A UHF helix antenna for a satellite, wound on a plastic cone, needs a conducting base that also carries it. We ask for a base at least 500 mm across, half a wave at 300 MHz. Two a year.

Origin: the centre of the front face. The cone's foot lies on a rubber ring of 330 to 380 mm diameter. A clamp ring holds it down with eight M5 × 40 screws on a 436 mm circle, the first 22.5 degrees from the hinge's direction; clamp and spacers take up 34.5 mm of each screw.

The hinge's lug, of 6061 plate, stands on edge on the front face. Its foot is 240 mm long and 10 mm thick, and the foot's outer side is 274 mm from the centre. At right angles to the hinge's direction a launch lock's nut block, also of 6061 and 30 mm wide, stands on the front face from 238 to 298 mm out. A sheet-metal can, 590 mm in diameter, closes the back.

The cone weighs about 10 kg and sees 6 g at launch, when it is also held 2.1 m up.

The hinge sets the diameter, not the radio. The corners of the lug's foot lie √(274² + 120²) = 299 mm from the centre, so a disc of 600 mm just carries its whole length. That is also more than the 500 mm asked for, though short of the usual three quarters of a wave, and leaves 5 mm outside the can for its weld.

Lug, nut block and can are welded on, so I use 6061-T6 plate, cut by laser. It is 6 mm thick because the clamp's screws have 5.5 mm left after clamp and spacers: they engage nearly the full plate without standing out behind. The eight holes are tapped M5. At 6 g along its axis the cone pulls with about 600 N, or 75 N a screw.

Inside the rubber ring nothing rests on the plate, so a 230 mm opening takes out π/4 × 230² × 6 mm³, which is 0.67 kg. The can behind keeps the back closed. Between the opening and the rubber ring 50 mm of plate remain.

The model, in CadQuery:

```python
"""Ground plane. Here z = 0 is the back face; the front face, the brief's origin, lies at z = 6."""

import cadquery as cq

HELIX_D = 330
GROUND_D = 600
GROUND_T = 6
HELIX_PCD = 436
HELIX_SCREWS = 8

plate = (
    cq.Workplane("XY")
    .circle(GROUND_D / 2)
    .circle((HELIX_D - 100) / 2)
    .polarArray(HELIX_PCD / 2, 180 / HELIX_SCREWS, 360, HELIX_SCREWS)
    .circle(5 / 2)
    .extrude(GROUND_T)
)

result = plate
```
